Three equal gears in a row slow an actuator's clutch shaft down to a cam drum that turns less than once per stroke. Each is driven by a 12-tooth pinion of module 0.6, shifted by +0.3, and drives a 56-tooth wheel shifted by -0.3. All centres are 20.4 mm. The gears run on two fixed 3 mm pins by turns, in levels 3 mm apart, so each has 6 mm along its pin. Torque is next to nothing and the first turns at about 41 rpm, dry, for 12,000 pieces a year.

Each gear has to be both a driven wheel and the next driver, so one moulding carries a 56-tooth wheel and a 12-tooth pinion. With 12,000 a year from one cavity shape, moulding beats cutting teeth, and acetal runs dry on steel pins.

The wheel is 2.5 mm wide in its 3 mm level, which leaves 0.5 mm to the next wheel. The pinion continues to 5.9 mm. It spans the whole width of the wheel that it drives and leaves 0.1 mm of play in the 6 mm on the pin.

The pinion's +0.3 shift avoids undercut teeth and leaves 1.4 mm of wall between tooth root and bore. The bore is 3.2 mm, free on its pin. Teeth are thinned by 0.08 mm for backlash.

CAD program (FreeCAD, mm):

```python
"""Cam idler."""

import FreeCAD as App
import Part
from FreeCAD import Vector
from math import acos, cos, degrees, pi, radians, sin, tan


def polar(radius, angle):
    return Vector(radius * cos(radians(angle)), radius * sin(radians(angle)), 0)


def tip_diameter(module, teeth, shift):
    return module * (teeth + 2 + 2 * shift)


SHIFT = 0.3
CAM_STAGE, CAM_BACKLASH, CAM_WHEEL_W, CAM_LEVEL = (0.6, 12, 56), 0.08, 2.5, 3
CAM_BORE = 3.2
IDLER_L = 2 * CAM_LEVEL - 0.1


def gear_outline(module, teeth, shift, backlash):
    """Involute teeth of 20 degrees, the first on +x."""
    pitch_r, pressure = module * teeth / 2, radians(20)
    base_r, tip_r = pitch_r * cos(pressure), tip_diameter(module, teeth, shift) / 2
    root_r, fillet_r = tip_r - 2.25 * module, 0.25 * module
    thickness = module * (pi / 2 + 2 * shift * tan(pressure)) - backlash

    def half_angle(r):
        roll = acos(min(base_r / r, 1))
        return degrees(thickness / (2 * pitch_r) + tan(pressure) - pressure - tan(roll) + roll)

    foot_r = root_r + fillet_r
    flank = [(r, half_angle(r)) for r in (foot_r + (tip_r - foot_r) * k / 4 for k in range(5))]
    toe = flank[0][1] + degrees(fillet_r / root_r)
    blend = (root_r + 0.3 * fillet_r, flank[0][1] + 0.3 * degrees(fillet_r / root_r))

    def flank_edge(middle, side):
        curve = Part.BSplineCurve()
        curve.interpolate([polar(r, middle + side * a) for r, a in [(root_r, toe), blend, *flank]])
        return curve.toShape()

    edges = []
    for k in range(teeth):
        middle = 360 * k / teeth
        edges.append(flank_edge(middle, -1))
        edges.append(Part.Arc(*(polar(tip_r, middle + side * flank[-1][1]) for side in (-1, 0, 1))).toShape())
        edges.append(flank_edge(middle, 1))
        edges.append(Part.Arc(*(polar(root_r, middle + a) for a in (toe, 180 / teeth, 360 / teeth - toe))).toShape())
    return Part.Face(Part.Wire(edges))


def pinion_of(stage):
    return stage[0], stage[1], SHIFT


def wheel_of(stage):
    return stage[0], stage[2], -SHIFT


def teeth(gear, start, end, backlash):
    outline = gear_outline(*gear, backlash)
    outline.translate(Vector(0, 0, start))
    return outline.extrude(Vector(0, 0, end - start))


wheel = teeth(wheel_of(CAM_STAGE), 0, CAM_WHEEL_W, CAM_BACKLASH)
pinion = teeth(pinion_of(CAM_STAGE), CAM_WHEEL_W, IDLER_L, CAM_BACKLASH)
bore = Part.makeCylinder(CAM_BORE / 2, IDLER_L)

result = wheel.fuse(pinion).cut(bore)
Part.show(result)
```
